Hollow beams meet the posts of a robot pedestal end on. A piece inside the beam's end makes each joint; with 12 in a pedestal, that is 12,000 a year.

Datum: post face x = 0, beam axis along x.
- Beam hollow 40 × 90 mm (y × z), with the usual scatter of extrusions. Some beams lie upside down.
- The post is 70 mm thick and has two Ø11 holes at y = 0, 26 mm apart, level with the middle of the piece. An identical piece sits on its far side, turned over end for end.
- Holes in the beam: for M6 in both side walls at x = 45 and 70, level with the middle of the piece, for M10 in the floor at x = 18 and 72.
- Four of the 12 pieces also hold a side panel, on the beam's +y wall. Its M6 screws end in the piece; their 12 mm sleeves pass through Ø12.5 holes in that wall and bear on the piece.
- Bending moment up to 1.2 kN m in the vertical plane, from an outrigger.
- Assembled with hand tools, and taken apart for transport.

A block that filled the hollow would jam in one beam and rattle in the next. I make it 38 × 88 mm, 2 mm loose both ways, and let screws draw it against one side wall and the floor.

Each block has one Ø11 hole and one M10 thread, 24 mm deep, 26 mm apart. Two blocks face each other through the post, and each one's bolt ends in the other's thread, so no nuts are needed. The heads bear on aluminium, so I limit each bolt to 20 kN. Taken about the upper edge, 31 and 57 mm away, that gives 20 × 0.088 = 1.76 kN m against 1.2.

M10 threads on both top and bottom make it fit either way up. The M6 threads from the two sides are drilled 20 and 15 mm deep, which leaves 3 mm between them. It is sawn 90 mm long from 6063-T6 extrusion and drilled in a jig.

The model, in build123d:

```python
"""Joint block. The post's face is x = 0 and the beam's front wall is on the -y side; z = 0 is the block's own middle, 1 mm below the beam's axis."""

import functools
import math
from types import SimpleNamespace as Sizes
from build123d import *

PITCH = {3: 0.5, 4: 0.7, 5: 0.8, 6: 1, 8: 1.25, 10: 1.5, 12: 1.75, 16: 2, 22: 1}
TAP_DRILL = {3: 2.5, 4: 3.3, 5: 4.2, 6: 5, 8: 6.8, 10: 8.5, 12: 10.2, 16: 14}
CLEAR = {3: 3.4, 4: 4.5, 5: 5.5, 6: 6.6, 8: 9, 10: 11, 12: 13.5, 16: 17.5}
BEAM = Sizes(w=50, h=100, wall=5, corner=2, access=18, groove=(4, 1.5), groove_z=38)
BLOCK = Sizes(l=90, play=2, corner=3, m=10, bolts=26, bolt_l=180, thread=24, draw=(18, 72), draw_thread=17, side_threads=(17, 12), washer=(10.5, 20, 2))  # joins a beam to a post
PANEL = Sizes(t=3, m=6, sleeve=12, screws=(45, 70))  # screws: from a beam's end
BLOCK_Z = (BEAM.h - BLOCK.play) / 2
DOWN = (Align.CENTER, Align.CENTER, Align.MAX)


def drilled_depth(m, thread):
    return thread + math.ceil(2.5 * PITCH[m])


@functools.cache
def tapped_hole(m, thread):
    """A blind thread from z = 0 down, with the drilled hole under it."""
    with BuildPart() as hole:
        Cylinder(m / 2, thread, align=DOWN)
        Cylinder(TAP_DRILL[m] / 2, drilled_depth(m, thread), align=DOWN)
    return hole.part


def block_section():
    """Loose in a beam's hollow, whatever the extrusions' scatter; screws draw it against the front wall and the floor."""
    with BuildSketch() as section:
        with Locations((-BLOCK.play / 2, 0)):
            RectangleRounded(BEAM.w - 2 * BEAM.wall - BLOCK.play, BEAM.h - 2 * BEAM.wall - BLOCK.play, BLOCK.corner)
    return section.sketch


def block_screw_seats(back=False):
    y, side = (BEAM.w / 2 - BEAM.wall - BLOCK.play, 1) if back else (BEAM.wall - BEAM.w / 2, -1)
    return [Plane((x, y, 0), z_dir=(0, side, 0)) for x in PANEL.screws]


def block_bolt_seats():
    """On the post's side: the thread for the opposite block's bolt, and the hole for its own."""
    return [Plane((0, 0, side * BLOCK.bolts / 2), z_dir=(-1, 0, 0)) for side in (-1, 1)]


def block_threads():
    """(plane, thread, depth): for the opposite bolt, the beam's front, a side panel, and the floor's screws whichever way up it lies."""
    sides = [(seat, PANEL.m, depth) for back, depth in enumerate(BLOCK.side_threads) for seat in block_screw_seats(back)]
    floors = [(Plane((x, 0, side * (BLOCK_Z - BEAM.wall)), z_dir=(0, 0, side)), BLOCK.m, BLOCK.draw_thread) for x in BLOCK.draw for side in (-1, 1)]
    return [(block_bolt_seats()[0], BLOCK.m, BLOCK.thread), *sides, *floors]


with BuildPart() as block:
    extrude(Plane.YZ * block_section(), amount=BLOCK.l)
    with Locations(block_bolt_seats()[1]):
        Hole(CLEAR[BLOCK.m] / 2)
    for plane, m, depth in block_threads():
        with Locations(plane):
            add(tapped_hole(m, depth), mode=Mode.SUBTRACT)

result = block.part
```
